- Lifts one corner of a toy quadcopter, turning anticlockwise seen from above.
- Datum: top of the drive hub, on the rotor axis; Z up, mm.
- Drive hub: 5.4 across with two flats 4.3 apart, from Z −4.8 to 0, drafted 1°. A moulding scar up to 0.2 high may stand on its top, within 3.3 across.
- Screw: M1.6 x 5, head 4.2 across, into the shaft, whose end lies at Z −0.2.
- Round it: a rim 130.6 across inside. Fixed parts lie below Z −5.
- Duty: 0.59 N of lift at 5,800 rpm for 7 mN m; blades sometimes strike fingers or furniture.
- Parents change it at home. Clockwise propellers fit the same hub; a raised 2 mm dot under the body's socket marks the two arms for this hand.
- 200,000 a year.

Blades that hit fingers should bend, so the propeller is moulded in polypropylene, with blades 1.3 mm thick at the root and 0.8 mm at the tip. The tips meet a finger at 38 m/s, where a square edge could cut, so all the blades' edges are rounded by 0.3 mm above and below. Their 0.75 mm has room for both.

It is 124 mm across, as large as the rim allows with just over 3 mm to spare, because a larger disc needs less power for the same lift. Three blades are about 18 mm wide at their broadest. They stand at 20° there and flatten to about 13° at the tip, where the air meets them faster.

The socket is 0.1 mm larger than the drive hub across both diameter and flats. Its 1.2 mm floor is clamped between screw head and hub, and a shallow relief clears the moulding scar. The screw head sits in a 6.5 mm recess.

Since either hand fits, each blade has a 2 mm dot underneath to match the one at its arm.

The model, in build123d:

```python
"""Propeller CCW. Z is measured from the floor under the aircraft: the brief's datum, the drive hub's top, lies at Z 39.5."""

import math
from build123d import *

DRAFT = 1  # degrees
LEAD_IN = 0.3  # chamfer at the mouth of a seat
GEAR_HUB_D = 5.4
GEAR_FLATS = 4.3
SHAFT_TOP = 39.3
GEAR_HUB_TOP = SHAFT_TOP + 0.2  # the drive hub stands above the shaft's end, so that the screw clamps the propeller on it
THREAD_D = 1.6
PROP_R = 62
PROP_HUB_D, PROP_HUB_FOOT_D, PROP_Z, PROP_TOP = 9.8, 8.2, 35, 43.5
PROP_BAND = (39, 42)  # the blades leave the hub between these heights
PROP_RECESS_D, PROP_FLOOR = 6.5, 1.2
GATE_RELIEF_D, GATE_RELIEF = 3.5, 0.2  # clears the gate's scar on the drive hub
DOT_D, DOT_H = 2, 0.3  # dots under the anticlockwise blades match those under their two arms' sockets
BLADE_PLAN = [(2, 4, 0), (PROP_R, 6.8, 7), (PROP_R, -5.3, 3.5), (16, -14.6, 13), (2, -2.8, 0)]  # x, y, corner radius
BLADE_EDGE, BLADE_CAMBER = 0.75, 0.06
BLADE_ROUND = 0.3  # on both sides of the blades' edges, which strike fingers
BLADE_ROWS = [  # x; y and z ahead of the leading edge; y and z behind the trailing edge
    (3, 4.8, 41.8, -5, 39.4, 1.3),
    (9, 5, 42.2, -10, 37.2, 1.2),
    (16, 5.4, 42.6, -14.8, 35.3, 1.05),
    (28, 6, 42.6, -14.2, 35, 0.95),  # this row and the next reach well back, so that the loft fills the outline between them
    (45, 6.8, 42.3, -10.6, 37, 0.85),
    (63, 7.5, 42, -6, 39, 0.8),
]


def tan(degrees):
    return math.tan(math.radians(degrees))


def pillar(d, z0, z1, draft=DRAFT):
    """A boss or a hole on the Z axis: d across at z0, narrowing toward z1."""
    height, plane = abs(z1 - z0), Plane((0, 0, z0), x_dir=(1, 0, 0), z_dir=(0, 0, z1 - z0))
    if draft:
        return Solid.make_cone(d / 2, d / 2 - height * tan(draft), height, plane)
    return Solid.make_cylinder(d / 2, height, plane)


def lying(face, z, way=1):
    """The face at height z, to be extruded up (1) or down (-1)."""
    face = face.moved(Location((0, 0, z)))
    return face if face.normal_at().Z * way > 0 else -face


def flatted(d, flats):
    """A circle with two flats."""
    with BuildSketch() as outline:
        Circle(d / 2)
        Rectangle(d + 1, flats, mode=Mode.INTERSECT)
    return outline.face()


def blade_arc(row, side):
    """Three points across a blade, on its upper face (1), its mean line (0) or its lower face (-1)."""
    x, lead_y, lead_z, trail_y, trail_z, thickness = row
    crown = (lead_z + trail_z) / 2 + BLADE_CAMBER * (lead_y - trail_y)
    return (x, lead_y, lead_z + side * BLADE_EDGE / 2), (x, (lead_y + trail_y) / 2, crown + side * thickness / 2), (x, trail_y, trail_z + side * BLADE_EDGE / 2)


def blade_section(row):
    upper, lower = blade_arc(row, 1), blade_arc(row, -1)
    return Face(Wire([Edge.make_three_point_arc(*upper), Edge.make_line(upper[2], lower[2]), Edge.make_three_point_arc(*lower[::-1]), Edge.make_line(lower[0], upper[0])]))


def propeller_body():
    """Hub and blades of the anticlockwise hand."""
    with BuildPart() as blade:
        loft([blade_section(row) for row in BLADE_ROWS])
        with BuildSketch(Plane.XY.offset(PROP_Z - 2)) as plan:
            Polygon(*[(x, y) for x, y, _ in BLADE_PLAN[::-1]], align=None)
            for x, y, radius in BLADE_PLAN:
                if radius:
                    fillet(plan.vertices().sort_by_distance((x, y, 0))[0], radius)
        extrude(amount=PROP_TOP - PROP_Z + 4, mode=Mode.INTERSECT)
        # round the upper and lower faces all along the outline, but not at the root's end in the hub
        skins = blade.faces().sort_by(SortBy.AREA)[-2:]
        fillet([edge for skin in skins for edge in skin.edges() if edge.center().X > BLADE_ROWS[0][0] + 0.1], BLADE_ROUND)
    r = PROP_HUB_D / 2
    with BuildPart() as propeller:
        with BuildSketch(Plane.XZ):
            Polygon((0, PROP_Z), (PROP_HUB_FOOT_D / 2, PROP_Z), (r, PROP_BAND[0]), (r, PROP_BAND[1]), (r - 0.1, PROP_TOP - 0.4), (r - 0.5, PROP_TOP), (0, PROP_TOP), align=None)
        revolve(axis=Axis.Z)
        with PolarLocations(0, 3):
            add(blade.part)
        extrude(lying(flatted(GEAR_HUB_D + 0.1, GEAR_FLATS + 0.1), PROP_Z), GEAR_HUB_TOP - PROP_Z, taper=DRAFT, mode=Mode.SUBTRACT)
        chamfer(propeller.faces().filter_by(Plane.XY).sort_by(Axis.Z)[0].inner_wires()[0].edges(), LEAD_IN)
        add(pillar(GATE_RELIEF_D, GEAR_HUB_TOP, GEAR_HUB_TOP + GATE_RELIEF), mode=Mode.SUBTRACT)
        add(pillar(PROP_RECESS_D, PROP_TOP, GEAR_HUB_TOP + PROP_FLOOR), mode=Mode.SUBTRACT)
        Hole(THREAD_D / 2 + 0.1, PROP_TOP)
    return propeller.part


x, y, z = blade_arc(BLADE_ROWS[2], -1)[1]
with BuildPart() as propeller:
    add(propeller_body())
    with PolarLocations(0, 3):
        add(pillar(DOT_D, z + 0.6, z - 2 * DOT_H, 10).moved(Location((x, y))))

result = propeller.part
```
